- This cross member closes over three pressure vessels in a flooded underwater vehicle, and carries its main lifting eye.
- Datum: hull axis; x sideways, z up.
- Vessels: 300 mm diameter at x 0 and 220 mm at x ±275, all at z −70. Each is wrapped in 3 mm rubber, to be squeezed to 2.4.
- Below: posts from x 390 outward, tops at z 85, with M8 threads at x ±410 and ±430.
- Lifting block on the aft face, 60 mm wide, with M10 screws at z 159 and 199. Its head passes over the member from z 228 to 272. The screws end in a spine on the fore face.
- Two M10 tie rods pass at x ±120, z 112.
- Skin: inner half axes about 496 × 284 mm, with M5 screws near (±350, 202) and (±128, 274).
- Load: 10 kN upward at x 0, on a sling that leans up to 7.5° forward. The spine takes the lean, 1.3 kN.
- Sea water. One a year.

It works as a beam across 840 mm between foot screws, pulled up in the middle. That gives 10 kN × 840/4 = 2,100 N·m.

I cut it by laser from 15 mm 6061-T6 plate. Over the large vessel it stays 137 mm deep, so the middle, less its two screw holes, sees about 2.1 × 10⁶ × 74/(2.76 × 10⁶) = 56 MPa. A notch 70 mm wide, down to z 219, lets the lifting block's head through.

Two windows, 160 × 100 mm with 35 mm corners, save weight between crown and feet. The strips beside them are worked harder, at an estimated 80 MPa, so the bow is to be proof-loaded.

The arcs are 304.8 and 224.8 mm across, which sets the rubber's squeeze when the feet meet the posts. Each foot is 25 mm high and takes two M8 screws. After cutting, flat pads are milled square to the skin and tapped M5. Hard anodising follows, with the threads and the seats of all screws masked: the threads keep their size, and the screws bond the bow to the vehicle's zinc anodes.

CAD program (FreeCAD, mm):

```python
"""Aft bow."""

import math

import FreeCAD as App
import Part
from FreeCAD import Vector

SIDES = (-1, 1)  # port, starboard
LENGTH, HALF_BREADTH, HALF_HEIGHT = 2000, 500, 300
TAIL_HALF_BREADTH, TAPER_LENGTH, NOSE_RADIUS = 200, 850, 180
PROFILE_TERMS = (1820, -3990, 5340, -2570)
SKIN = 4
CORE_EDGE, INNER = 3, 6  # the core's half height at its ends, and how far outside it the skin's inner face lies; both faces of the skin are parallel to one core
OUTER = INNER + SKIN
PLATE, FRAME_CLEAR, PAD_WIDTH = 15, 6, 16
SADDLE_Y = 852
PAD_ANGLES = (45, 75)
POST_X, POST_TOP, BOW_SCREWS_X, BOW_FOOT, BOW_TOE_X = 390, 85, (410, 430), 25, 442
SPINE_Z = (139, 219)
SPINE_SCREWS_Z = (159, 199)
BLOCK_WIDTH = 60
ROD_X = 120
ROD_Z = 112
VESSEL_Z = -70
BATTERY_X = 275
ELECTRONICS, BATTERY = 300, 220  # outside diameter
LINER_SQUEEZED = 2.4
PITCH = {5: 0.8}
CLEARANCE = {8: 9, 10: 11}
UP, AHEAD = Vector(0, 0, 1), Vector(0, 1, 0)
FAR = 600


def direction(place):
    return place.Rotation.multVec(UP)


def tapped(place, size, thread):
    """A tapped hole down from the place, with its thread and drill point."""
    pitch = PITCH[size]
    r, depth = (size - pitch) / 2, thread + 2.5 * pitch
    tools = [
        Part.makeCylinder(size / 2, thread + 1, Vector(0, 0, -thread)),
        Part.makeCylinder(r, depth - thread, Vector(0, 0, -depth)),
        Part.makeCone(0, r, 0.6 * r, Vector(0, 0, -depth - 0.6 * r)),
    ]
    return [tool.transformed(place.toMatrix()) for tool in tools]


def core(y):
    """Half breadth and half height of the core at a station."""
    along = min(max((y - OUTER) / (LENGTH - 2 * OUTER), 0), 1)
    taper, nose = max(1 - along * LENGTH / TAPER_LENGTH, 0), max(along * LENGTH - LENGTH + NOSE_RADIUS, 0)
    breadth = HALF_BREADTH - (HALF_BREADTH - TAIL_HALF_BREADTH) * taper ** 2 * (1.4 - 0.4 * taper) - NOSE_RADIUS + math.sqrt(NOSE_RADIUS ** 2 - nose ** 2)
    height = along * math.sqrt(1 - along) * sum(term * along ** k for k, term in enumerate(PROFILE_TERMS))
    return breadth - OUTER, CORE_EDGE + height * (HALF_HEIGHT - OUTER - CORE_EDGE) / HALF_HEIGHT


def half_axes(y, offset=INNER):
    """Half breadth and half height of the section at y through the face that lies so far outside the core."""
    near = [(*core(u), math.sqrt(max(offset ** 2 - (u - y) ** 2, 0))) for u in (y - offset + offset * k / 100 for k in range(201))]
    return max(a + r for a, b, r in near), max(b + r for a, b, r in near)


def least_axes(start, end, clearance):
    return [min(pair) - clearance for pair in zip(half_axes(start), half_axes(end))]


def on_skin(y, angle, offset=OUTER):
    """The place on the skin at a station and an angle round the section, z along the normal."""
    c, s, u = math.cos(math.radians(angle)), math.sin(math.radians(angle)), y
    for _ in range(4):
        (a, b), (a1, b1) = core(u), core(u + 0.01)
        normal = Vector(b * c, -100 * ((a1 - a) * b * c * c + (b1 - b) * a * s * s), a * s)
        normal.normalize()
        u = y - offset * normal.y
    x_dir = Vector(-normal.z, 0, normal.x)
    x_dir.normalize()
    return App.Placement(Vector(a * c, u, b * s) + normal * offset, App.Rotation(x_dir, normal.cross(x_dir), normal, "ZXY"))


def pads_at(y, angles):
    """Where the skin lies on a cross frame, on both sides. Each is set off so that its screw stays inside the plate."""
    return [on_skin(y + 6 * direction(on_skin(y, a)).y, a, INNER) for angle in angles for a in (angle, 180 - angle)]


def pad_faces(places):
    """Flat pads touch the hollow skin with their ends."""
    return [place * App.Placement(Vector(0, 0, -0.12), App.Rotation()) for place in places]


def pad(place):
    """The part of the plate under a skin screw."""
    at, out = place.Base, direction(place)
    end = 1 + PLATE * abs(out.y)
    box = Part.makeBox(26, PLATE, PAD_WIDTH, Vector(end - 26, -PLATE / 2, -PAD_WIDTH / 2))
    turn = App.Rotation(Vector(0, -1, 0), math.degrees(math.atan2(out.z, out.x)))
    return box.transformed(App.Placement(Vector(at.x, 0, at.z), turn).toMatrix())


def window(x, z, width, height, radius):
    box = Part.makeBox(width, PLATE + 2, height, Vector(x - width / 2, -PLATE / 2 - 1, z - height / 2))
    return box.makeFillet(radius, [e for e in box.Edges if e.BoundBox.YLength > PLATE])


def through(x, z, d):
    """A round hole through the plate."""
    return Part.makeCylinder(d / 2, PLATE + 2, Vector(x, -PLATE / 2 - 1, z), AHEAD)


station = App.Placement(Vector(0, -SADDLE_Y, 0), App.Rotation())
pads = [station * place for place in pad_faces(pads_at(SADDLE_Y, PAD_ANGLES))]

# the hull's section inside keep
breadth, height = least_axes(SADDLE_Y - PLATE / 2, SADDLE_Y + PLATE / 2, FRAME_CLEAR)
ellipse = Part.Ellipse(Vector(breadth, 0, 0), Vector(0, 0, height), Vector(0, 0, 0))
section = Part.Face(Part.Wire(ellipse.toShape()))
plate = section.extrude(AHEAD * (PLATE / 2)).fuse(section.extrude(AHEAD * (-PLATE / 2)))

# It seats on the saddle frame's posts, with the liners squeezed.
ledge, neck = POST_TOP + BOW_FOOT, POST_X + 10
keep = [(POST_X - 25, VESSEL_Z + 80), (POST_X - 25, POST_TOP), (BOW_TOE_X, POST_TOP), (BOW_TOE_X, ledge), (neck, ledge), (neck, FAR)]
keep += [(-x, z) for x, z in keep[::-1]]
outline = Part.makePolygon([Vector(x, -PLATE, z) for x, z in keep + keep[:1]])
plate = plate.common(Part.Face(outline).extrude(AHEAD * (2 * PLATE)))

# a pad under each skin screw
plate = plate.multiFuse([pad(place) for place in pads]).removeSplitter()

windows = [window(side * 235, 135, 160, 100, 35) for side in SIDES]
windows.append(window(0, SPINE_Z[1] + 50, BLOCK_WIDTH + 10, 100, 8))
saddle_bores = [through(x, VESSEL_Z, d + 2 * LINER_SQUEEZED) for x, d in ((0, ELECTRONICS), (-BATTERY_X, BATTERY), (BATTERY_X, BATTERY))]
plate = plate.cut(windows + saddle_bores)

pad_cuts = [Part.makeBox(PAD_WIDTH + 2, 3 * PLATE, 20, Vector(-PAD_WIDTH / 2 - 1, -1.5 * PLATE, 0)).transformed(place.toMatrix()) for place in pads]
plate = plate.cut(pad_cuts)

block_holes = [through(0, z, CLEARANCE[10]) for z in SPINE_SCREWS_Z]
rod_holes = [through(side * ROD_X, ROD_Z, CLEARANCE[10]) for side in SIDES]
bow_screws = [Part.makeCylinder(CLEARANCE[8] / 2, BOW_FOOT + 2, Vector(side * x, 0, POST_TOP - 1)) for side in SIDES for x in BOW_SCREWS_X]
skin_screws = [tool for place in pads for tool in tapped(place, 5, 14)]

result = plate.cut(block_holes + rod_holes + bow_screws + skin_screws)
Part.show(result)
```
